- The head of a table-top humanoid: a white helmet with two lit eyes, which turns 90° each way.
- Datum: neck axis at the torso's top face; y to the back, z up.
- Inside stands the neck servo: 20 mm wide, y from -30.5 to 9.5, z from 6.5 to 46.5. On its axis a 7 mm stub stands up through the plate to z = 50.5. Its lead leaves at the back and needs slack to turn.
- On the servo lies a 1.5 mm plate, top at z = 48, with 2.6 mm holes at x = ±13, y = -12 and 11. Tapping screws 2.2 × 6.5 come up through it.
- Eyes: two 3 mm lamps, glued in from inside.
- Screw heads stand 1.6 mm above the torso's top. The shoulder servos' leads bow up about 5 mm above it, within 21 mm of the neck axis. The shoulders' moving parts begin at x = ±54.
- Whole robot no taller than 450 mm; the datum is at 353 mm.
- It takes knocks when the robot falls. 2,000 a year.

The helmet is the face of the product and gets hit in falls, so it is moulded in ABS with a 1.8 mm wall. Its sides have 1° of draft.

It fits closely round the servo: 39 mm wide, with the front 35 mm ahead of the axis, which leaves 1.5 to 2 mm before the servo at plate height. Turning, it sweeps a radius of 36 mm, 18 mm short of the shoulders. The chin is at z = 6.5, clear of the screw heads and about 1.5 mm higher than the shoulder servos' leads, and the crown at 56 puts the robot's height at 409 mm.

The nape is open below the cap, so the leads hang out at the back and move freely with the head.

Four 4.5 mm bosses stand on the plate. The screws reach 5 mm into their 1.85 mm pilots. The pilots run on into the crown's wall, so that no thick spot sinks the surface above.

The eye holes are 3.1 mm, at x = ±13.5 and z = 34. They face forward, across the mould's pull, and need a slide. A shallow 0.2 mm dimple in each ear strips without one.

The part in CadQuery (millimetres):

```python
"""Helmet."""

import math
import cadquery as cq

BLACK_T = 1.5  # the plate on the servo
SERVO_H = 40
SERVO_FACE = SERVO_H / 2
HORN_FACE = 26.5
SHELL_WALL = 1.8
ROOT_R = 0.6
RUN_OUT = 5
TAPPING_BOSS_D = 4.5
TAPPING_PILOT = 1.85
HELMET_X, HELMET_FRONT, HELMET_BACK, HELMET_CHEEK_Y = 19.5, -35, 22, -18
CROWN = [(HELMET_FRONT - 2, 52), (0, 56), (HELMET_BACK + 2, 55.5)]
CROWN_EDGE, CHIN_Z, JAW_Z, EAR_Y, NAPE_Z, NAPE_TOP = 4, 6.5, 10.5, 0, 44, 45.5
EAR_LOW, EAR_BACK, EAR_DIMPLE, EAR_DIMPLE_D, EAR_DIMPLE_DEPTH = 36.5, 11, (6, 41), 4, 0.2
EYE_X = 13.5
EYE_Z = 34
EYE_Y = -26.3
LAMP_D = 3
HELMET_BOSSES = [(i * 13, y) for i in (-1, 1) for y in (-12, 11)]
HEAD_PLATE_Z = HORN_FACE + SERVO_FACE


def both_sides(points):
    return [(side * x, y) for x, y in points for side in (-1, 1)]


def corners_at(body, points):
    return body.edges("|X").filter(
        lambda e: any(math.dist((e.Center().y, e.Center().z), p) < 0.01 for p in points)
    )


def room_round(room, fittings):
    """The room in a shell less its bosses and ribs, whose roots are rounded."""

    def is_root(edge):
        c = edge.Center()
        near = any(math.dist((c.x, c.y), p) < TAPPING_BOSS_D / 2 + ROOT_R for p in HELMET_BOSSES)
        return near and c.z > 52

    return room.cut(fittings).edges().filter(is_root).fillet(ROOT_R)


def helmet_plan(inset, z):
    lean = inset + (z - CHIN_Z) * math.tan(math.radians(1))
    x, front, back = HELMET_X - lean, HELMET_FRONT + lean, HELMET_BACK - lean
    radius = 7 - lean
    return (
        cq.Workplane("XY", origin=(0, 0, z))
        .moveTo(0, front)
        .bezier([(0, front), (x * 0.75, front), (x, front + 3), (x, HELMET_CHEEK_Y)])
        .lineTo(x, back - radius)
        .tangentArcPoint((x - radius, back), relative=False)
        .lineTo(-x + radius, back)
        .tangentArcPoint((-x, back - radius), relative=False)
        .lineTo(-x, HELMET_CHEEK_Y)
        .bezier([(-x, HELMET_CHEEK_Y), (-x, front + 3), (-x * 0.75, front), (0, front)])
        .close()
        .val()
    )


def helmet_body(wall=0.0):
    plans = [helmet_plan(wall, CHIN_Z - bool(wall)), helmet_plan(wall, CROWN[1][1] + 2)]
    start, middle, end = [(y, z - wall) for y, z in CROWN]
    crown = (
        cq.Workplane("YZ")
        .moveTo(*start)
        .threePointArc(middle, end)
        .lineTo(end[0], 0)
        .lineTo(start[0], 0)
        .close()
        .extrude(2 * HELMET_X, both=True)
    )
    return (
        cq.Workplane(obj=cq.Solid.makeLoft(plans, True))
        .intersect(crown)
        .faces(">Z")
        .edges()
        .fillet(CROWN_EDGE - wall)
    )


def helmet_openings():
    """The jaw's line, which dips to the chin, and the open nape under the ears and the cap."""
    flank, back = HELMET_X + RUN_OUT, HELMET_BACK + RUN_OUT
    line = [
        (EAR_Y - 2, JAW_Z),
        (EAR_Y + 1, EAR_LOW - 1),
        (EAR_BACK - 0.5, EAR_LOW + 0.5),
        (EAR_BACK, NAPE_Z),
        (HELMET_BACK + 2, NAPE_TOP),
    ]
    side = (
        cq.Workplane("YZ")
        .polyline([(HELMET_CHEEK_Y, 0), (back, 0), (back, NAPE_TOP), *reversed(line), (HELMET_CHEEK_Y, JAW_Z)])
        .close()
        .extrude(flank, both=True)
    )
    side = corners_at(side, line[:1]).fillet(4)
    side = corners_at(side, line[1:4]).fillet(2.5)
    jaw = (
        cq.Workplane("XZ", origin=(0, HELMET_CHEEK_Y, 0))
        .polyline([(1.5, 0), (flank, 0), (flank, JAW_Z), (HELMET_X - 3, JAW_Z), (1.5, CHIN_Z)])
        .close()
        .extrude(HELMET_CHEEK_Y - HELMET_FRONT + RUN_OUT)
        .mirror("YZ", union=True)
    )
    return side.union(jaw)


def helmet_outside():
    """With a dimple in each ear, shallow enough to strip from the cavity."""
    floor = HELMET_X - (EAR_DIMPLE[1] - CHIN_Z) * math.tan(math.radians(1)) - EAR_DIMPLE_DEPTH
    outside = helmet_body()
    for side in (-1, 1):
        dimple = cq.Solid.makeCone(
            EAR_DIMPLE_D / 2 - 0.5,
            EAR_DIMPLE_D / 2 + 0.5,
            2 * EAR_DIMPLE_DEPTH,
            pnt=cq.Vector(side * floor, *EAR_DIMPLE),
            dir=cq.Vector(side, 0, 0),
        )
        outside = outside.cut(cq.Workplane(obj=dimple))
    return outside


def helmet_eyes():
    return (
        cq.Workplane("XZ", origin=(0, EYE_Y + 1, 0))
        .pushPoints(both_sides([(EYE_X, EYE_Z)]))
        .circle(LAMP_D / 2 + 0.05)
        .extrude(20)
    )


def helmet_fittings():
    """Bosses for the head plate's screws."""
    return (
        cq.Workplane("XY", origin=(0, 0, HEAD_PLATE_Z + BLACK_T))
        .pushPoints(HELMET_BOSSES)
        .circle(TAPPING_BOSS_D / 2)
        .extrude(7, taper=-1)
    )


def helmet_pilots():
    """The bosses are cored up into the wall, so that the crown doesn't sink."""
    return (
        cq.Workplane("XY", origin=(0, 0, HEAD_PLATE_Z))
        .pushPoints(HELMET_BOSSES)
        .circle(TAPPING_PILOT / 2)
        .extrude(10, taper=0.6)
        .intersect(helmet_body(0.7 * SHELL_WALL))
    )


result = (
    helmet_outside()
    .cut(room_round(helmet_body(SHELL_WALL), helmet_fittings()))
    .cut(helmet_openings())
    .cut(helmet_eyes())
    .cut(helmet_pilots())
)
```
